A servo motor's encoder room needs a lid that keeps out water jets, is earthed through its seat and comes off for service. From the middle of the lid's sealing face, z outward, the 55 mm square seat lies at z −0.75 under a 1 mm rubber frame gasket with a 48.8 mm window; M3 threads stand at (22.3, ±22.3) and (−20, ±18), all leading inside, and the room's mouth is a 23.2 mm radius, cut flat at x −22.4. Leads rise to z 8 and the encoder's 16 mm wide dome to z 14.25, the lid must stay within the 55 mm square, and 5,000 are needed a year.

The bosses decide this part. They stand 0.75 mm proud of the sealing face, inside the gasket, and land metal to metal on the seat. That squeezes the 1 mm gasket by a quarter however hard the screws are pulled, and it earths the lid. The landing faces are therefore skimmed and left bare.

I die-cast it in A380 with 2.2 mm walls. The main ceiling, at z 14.05, would touch the dome. A raised disc, 34 mm across and 1 mm high, is hollow underneath and lifts the ceiling to 15.05 mm, which leaves 0.8 mm.

Four tongues, 2.4 mm long and tapered, drop into the room's mouth with about 0.2 mm of play on each side and centre the lid while the screws go in. Each screw hole gets a 6.5 mm spot face, 2.1 mm deep, for a sealing ring under the head.

CAD program (CadQuery, mm):

```python
"""Rear cover. Origin: the middle of its sealing face. Inside the gasket its bosses land bare on the rear housing: they earth it and limit the squeeze."""

import math
import cadquery as cq

SIDE, CORNER_R = 55, 4
HALF = SIDE / 2
FLANGE_L, HOUSING_L, REAR_L, BODY_L = 9, 94, 30, 150
REAR_AT = FLANGE_L + HOUSING_L
DRAFT = 1
CAST_R = 1
CLEARANCE = {2.5: 2.9, 3: 3.4}
SPOT_D = 6.5
BOLT_CIRCLE = 63
BOLT_XY = BOLT_CIRCLE / 2 * math.cos(math.radians(45))
CAVITY_R = 23.2
CAVITY_FLAT = 22.4
CAVITY_DRAFT = 1.5
GASKET_GAP = 0.75
LAND_SIDE = 48.6
COVER_AT = REAR_AT + REAR_L + GASKET_GAP
COVER_L = BODY_L - COVER_AT
COVER_EDGE_R, DISC_D, DISC_H = 1.5, 34, 1
COVER_WALL, COVER_BOSS_R, TONGUE_W, TONGUE_T, TONGUE_L, TONGUE_PLAY = 2.2, 3.8, 2.4, 1.8, 2.4, 0.15
COVER_SCREWS = [(BOLT_XY, BOLT_XY), (-20, 18), (-20, -18), (BOLT_XY, -BOLT_XY)]
SPOT_DEPTH = 2.1
TONGUES = [(0, CAVITY_R), (90, CAVITY_R), (180, CAVITY_FLAT), (270, CAVITY_R)]


def rounded_rect(width, height, radius, x=0, y=0):
    sketch = cq.Sketch().rect(width, height).vertices().fillet(radius).reset()
    return cq.Workplane("XY", origin=(x, y, 0)).placeSketch(sketch)


def cover_outside():
    disc = cq.Solid.makeCone(DISC_D / 2 + 0.5, DISC_D / 2, DISC_H, pnt=cq.Vector(0, 0, COVER_L))
    return (
        rounded_rect(SIDE, SIDE, CORNER_R)
        .extrude(COVER_L, taper=DRAFT)
        .faces(">Z")
        .edges()
        .fillet(COVER_EDGE_R)
        .union(cq.Workplane(obj=disc))
    )


def cover_boss(x, y):
    """The far bosses run out into their corners, the near ones into the wall beside them."""
    far, shift = x > 0, HALF / 2 - COVER_BOSS_R
    return rounded_rect(
        HALF,
        HALF if far else 2 * COVER_BOSS_R,
        COVER_BOSS_R - 0.5,
        x + math.copysign(shift, x),
        y + math.copysign(shift, y) * far,
    )


def cover_room():
    """The cover's hollow, round its screw bosses and the four ribs that carry the tongues."""
    inner, ceiling = HALF - COVER_WALL, COVER_L - COVER_WALL
    disc = cq.Solid.makeCone(DISC_D / 2 - 1, DISC_D / 2 - 2, DISC_H, pnt=cq.Vector(0, 0, ceiling))
    room = (
        rounded_rect(2 * inner, 2 * inner, CORNER_R - 1)
        .extrude(ceiling, taper=CAVITY_DRAFT)
        .faces(">Z")
        .edges()
        .fillet(CAST_R)
        .union(cq.Workplane(obj=disc))
    )
    for x, y in COVER_SCREWS:
        room = room.cut(cover_boss(x, y).extrude(COVER_L, taper=-CAVITY_DRAFT))
    spread = 2 * COVER_L * math.tan(math.radians(CAVITY_DRAFT))
    for angle, reach in TONGUES:
        rib = (
            cq.Workplane("XY", origin=(reach - TONGUE_PLAY - TONGUE_T + HALF / 2, 0, 0))
            .rect(HALF, TONGUE_W)
            .workplane(offset=COVER_L)
            .rect(HALF + spread, TONGUE_W + spread)
            .loft(ruled=True)
            .rotate((0, 0, 0), (0, 0, 1), angle)
        )
        room = room.cut(rib)
    return room


def cover_tongue(angle, reach):
    """They centre the cover in the encoder room."""
    return (
        cq.Workplane("XY")
        .center(reach - TONGUE_PLAY - TONGUE_T / 2, 0)
        .rect(TONGUE_T, TONGUE_W)
        .extrude(-TONGUE_L, taper=6)
        .rotate((0, 0, 0), (0, 0, 1), angle)
    )


cover = cover_outside().cut(cover_room())
for angle, reach in TONGUES:
    cover = cover.union(cover_tongue(angle, reach))

land = rounded_rect(LAND_SIDE, LAND_SIDE, CAST_R).extrude(-GASKET_GAP)
for x, y in COVER_SCREWS:
    cover = cover.union(cover_boss(x, y).extrude(-GASKET_GAP).intersect(land))

result = (
    cover.copyWorkplane(cq.Workplane("XY", origin=(0, 0, COVER_L)))
    .pushPoints(COVER_SCREWS)
    .cboreHole(CLEARANCE[3], SPOT_D, SPOT_DEPTH)
)
```
